- **Job:** spreads the pull of two bolts over the underside of a carbon fibre blade, and holds an elastomer heel cushion that is moulded round it.
- **Datum:** midway between the bolts, on the face toward the blade.
- **Bolts:** M8, 28 mm apart across the foot, heads 14 mm across, 12.5 kN of clamp each.
- **Sleeves round the bolts:** 9.95 mm across, standing 1.7 mm into this part. They locate the heel.
- **Blade:** a 0.5 mm insulating liner, 46 × 18 mm, lies between. Metal must not touch carbon anywhere.
- **Cushion:** 47 mm wide, its nose 44 mm ahead of the datum. Each heel strike pries the nose off the blade, with an estimated 15 N m about a line 15 mm ahead.
- **Duty:** two million steps, wet and salty. Low mass counts.
- 1,500 a year.

Clamp and prying both ask for a strong, light plate: 6 mm 7075-T6, cut by water jet, then milled and anodised. A laser would leave fine cracks along the tongue's edges, and each strike would work at them.

The pad is 43 × 18 mm, so it carries both heads and stays within the liner's length. Seats of 10.2 mm, 2 mm deep, take the sleeves, with 8.4 mm bolt holes behind them.

A tongue reaches 39 mm ahead of the bolts, close to the cushion's nose, and narrows to a round tip of 11 mm radius. It is stepped down 1.5 mm on the blade side, so elastomer fills the space and no metal meets the carbon. A 10 mm hole near the tip lets the elastomer grip through it.

At its root the tongue is 33 mm wide and 4.5 mm thick, so 15 N m gives about 133 MPa at every strike. A sharp step there would start a crack, so it runs out in a 10 mm radius.

The part in build123d (millimetres):

```python
"""Washer plate. Its pad spreads the pull of both bolts over the laminate. Its tongue stands off the blade inside the heel
cushion, and holds the cushion's nose up when the heel strikes. Here z = 0 is the face under the bolts' heads; the datum,
on the face toward the blade, is at z = 6. The toe points to -y."""

from math import asin, atan, degrees, sqrt
from build123d import *

EDGE_BREAK = 0.3
BOLT_SPAN = 28
BOLT_HOLE_D = 8.4
PLATE_L, PLATE_W, PLATE_T, PLATE_SEAT_D = 43, 18, 6, 10.2  # the washer plate's pad, and its seats for the sleeves
TONGUE_L, TONGUE_R, TONGUE_STEP, TONGUE_HOLE_D = 28, 11, 1.5, 10  # its tongue in the heel, to the tip's centre
TONGUE_ROOT_R = 10  # the step runs out in this radius, since each heel strike bends the tongue there
SLEEVE_SEAT_L = 2
HEEL_PLAY = 0.5
STANDING, HANGING = ((Align.CENTER, Align.CENTER, end) for end in (Align.MIN, Align.MAX))
TONGUE_RUN_OUT = sqrt(TONGUE_ROOT_R**2 - (TONGUE_ROOT_R - TONGUE_STEP) ** 2)
TONGUE_ROOT_Y = -(PLATE_W + HEEL_PLAY) / 2 - TONGUE_RUN_OUT  # on the plate; the run-out ends where the cushion's skin does


def plate_plan():
    """A pad across both bolts, and a tongue that narrows toward the toe."""
    end_x = (PLATE_L - PLATE_W) / 2
    along = Vector(end_x, TONGUE_L)
    lean = degrees(atan(along.X / along.Y) + asin((PLATE_W / 2 - TONGUE_R) / along.length))  # of the tongue's sides
    with BuildSketch(mode=Mode.PRIVATE) as plan:
        with BuildLine():
            tip = CenterArc((0, -TONGUE_L), TONGUE_R, lean - 180, 180 - 2 * lean)
            end = CenterArc((end_x, 0), PLATE_W / 2, -lean, 90 + lean)
            side = Line(tip @ 1, end @ 0)
            mirror([side, end], Plane.YZ)
            Line(end @ 1, (-end_x, PLATE_W / 2))
        make_face()
    return plan.sketch


plan = plate_plan()
with BuildPart() as plate:
    extrude(plan, PLATE_T, dir=(0, 0, 1))
    with BuildSketch(Plane.YZ):
        with Locations((TONGUE_ROOT_Y, PLATE_T - TONGUE_STEP)):
            Rectangle(2 * TONGUE_L, PLATE_T, align=(Align.MAX, Align.MIN))
            Circle(TONGUE_ROOT_R, align=(Align.CENTER, Align.MIN))
    extrude(amount=BOLT_SPAN, both=True, mode=Mode.SUBTRACT)
    with Locations((0, -TONGUE_L, 0)):
        Hole(TONGUE_HOLE_D / 2)
    with Locations((0, 0, PLATE_T)), GridLocations(BOLT_SPAN, 0, 2, 1):
        CounterBoreHole(BOLT_HOLE_D / 2, PLATE_SEAT_D / 2, SLEEVE_SEAT_L)
        Cone(PLATE_SEAT_D / 2, PLATE_SEAT_D / 2 + EDGE_BREAK, EDGE_BREAK, align=HANGING, mode=Mode.SUBTRACT)

result = plate.part
```
